A link swings on this pin between the two cheeks of a crank in a clamp's toggle, and pushes on it with 5.9 kN at each of 2.5 million clampings and 9.9 kN at most. Measured from the middle of the crank, the cheeks reach from 4.1 to 6.9 mm on either side, the near one bored 12 mm and the far one 10 mm; the link's bronze-lined bush has a 12 mm bore and is 8 mm long, and walls stand only 0.1 mm outside the cheeks, so nothing may project or work loose. We need 1,500 a year.

The pin has to run in a bush and stay fast in two thin cheeks without squeezing them onto the link. I turn it from 100Cr6, harden it to 60 HRC and grind its three diameters in one plunge, so they share one axis.

The middle is 11.97 mm, for 0.03 of play in the bush. The far end steps down to 10.03 and is the real press fit. Its shoulder stops on the far cheek, which lies on the anvil. The near end is 12.01 and only centres: a tight fit there would drag the near cheek inward and close the gap.

At 13.5 mm long the pin ends 0.15 mm inside each face. Bending at 9.9 kN is 4.93 kN x 3.5 mm on a 12 mm pin, about 103 MPa. The ends and the shoulder's edge have 0.3 mm chamfers to lead it in.

The part in CadQuery (millimetres):

```python
"""Crank pin. Pressed in from the near side until its shoulder meets the far cheek"""

import cadquery as cq

EDGE = 0.3  # edge break and lead-in
LINK_GAP = 8.2
PIN_D = 12
RUNNING = 0.03  # play of the pin in the link's bush
CRANK_PIN_L, STUB_D = 13.5, 10  # the stub's shoulder stops on the far cheek
STUB_PRESS, COLLAR_PRESS = 0.03, 0.01  # the far cheek lies on the anvil and grips; the near one only centres

END_L = (CRANK_PIN_L - LINK_GAP) / 2  # length in each cheek

pin = (
    cq.Workplane("XY", origin=(0, 0, -LINK_GAP / 2))
    .circle((PIN_D - RUNNING) / 2)
    .extrude(LINK_GAP)
    .faces("<Z")
    .edges()
    .chamfer(EDGE)
    # stub in the far cheek
    .faces("<Z")
    .workplane()
    .circle((STUB_D + STUB_PRESS) / 2)
    .extrude(END_L)
    # collar in the near cheek
    .faces(">Z")
    .workplane()
    .circle((PIN_D + COLLAR_PRESS) / 2)
    .extrude(END_L)
    .faces("<Z or >Z")
    .edges()
    .chamfer(EDGE)
)

result = pin
```
